Four small wheels carry and drive each toy robot, two in each foot on a common steel axle. That makes 800,000 a year, so keep it simple.

Distances run outward from the axle's middle. The gear case's wall ends at 11.1. The axle's end is knurled, 2.0 across, from 11.4 to its tip at 15.5; before that it tapers, from 2.5 at 11.0. The wheel also sets how far the axle can shift one way (the other way a gear on the axle stops it after 0.15), so the wheel's position on the axle must come out right without a gauge. The foot's shell begins at 18.

A soft tyre is stretched on to the wheel: 22 outside, 17.55 inside, 3.2 wide, its middle at 13.2. Inside it has a groove 0.6 deep, 1.6 wide at the mouth and 0.86 at the bottom. The tyre mustn't creep off sideways when the robot spins.

The axle gives up to 33 mN m, which one wheel may have to take alone. The whole robot weighs 3.6 N.

The loads are small and the number is large, so this is a one-shot ABS moulding with no insert.

The hub is 5 across with a 1.97 bore, pressed on the knurled end. The bore is blind: the axle's tip bottoms in it, and that sets the wheel's place. The hub's inner end then stands at 11.3, 0.2 from the case. It stands 0.3 proud of the tyre's side, so hub and case touch first, at a small radius where they rub least. The closed end is 1 thick and finishes at 16.5, clear of the shell.

The rim is 18 across, so the 17.55 tyre is stretched by 2.5 % and grips. A bead 0.5 high and 1.4 wide at its foot sits in the tyre's groove and holds it sideways.

A 1.4 web in the middle joins hub and rim. Web and 1.3 rim are nearly equal in thickness, so the wheel cools evenly and stays round, and both sides draw from the mould.

The model, in OpenSCAD:

```openscad
// Wheel. A web with a rim, whose bead lies in the tyre. The hub stands proud toward the case, and is shut at its outer end.
// The origin is the wheel's middle, 13.2 out from the axle's middle, and +Z points outward.

$fn = 96;

RUN = 0.3;  // between moulded pieces that move
LEAD_IN = 0.3;
PRESS = 0.03;  // on the diameter; a knurl bites 0.1 deeper
WHEEL_D = 22;
TYRE_T = 2;
WHEEL_WIDE = 3.2;
WHEEL_HUB_D = 5;
CASE_H = 11.1;
WHEEL_SEAT_D = 2;
AXLE_LENGTH = 31;
WHEEL_HUB_W = CASE_H + 0.2;  // the axle's end bottoms in the wheel, whose hub then stands here
WHEEL_W = WHEEL_HUB_W + RUN + WHEEL_WIDE / 2;

// A hole up from its mouth to its floor, with a lead-in at its mouth.
module bore(d, mouth, floor) {
    r = d / 2;
    lead_r = r + LEAD_IN + 0.05;
    rotate_extrude()
        polygon([
            [0, mouth - 0.4],
            [lead_r, mouth - 0.4],
            [lead_r, mouth - 0.05],
            [r, mouth + LEAD_IN],
            [r, floor],
            [0, floor]
        ]);
}

module wheel_bore() {
    bore(WHEEL_SEAT_D - PRESS, WHEEL_HUB_W - WHEEL_W, AXLE_LENGTH / 2 - WHEEL_W);
}

r = WHEEL_D / 2 - TYRE_T;
w = WHEEL_WIDE / 2;
hub = WHEEL_HUB_D / 2;

half = [[hub, 0.7], [r - 1.4, 0.7], [r - 1.3, w], [r, w], [r, 0.7], [r + 0.5, 0.4]];
inner = WHEEL_HUB_W - WHEEL_W;
outer = AXLE_LENGTH / 2 - WHEEL_W + 1;

module wheel() {
    difference() {
        rotate_extrude()
            polygon([
                [0, outer],
                [hub - 0.1, outer],
                each half,
                for (i = [len(half) - 1 : -1 : 0]) [half[i][0], -half[i][1]],
                [hub - 0.1, inner],
                [0, inner]
            ]);
        wheel_bore();
    }
}

wheel();
```
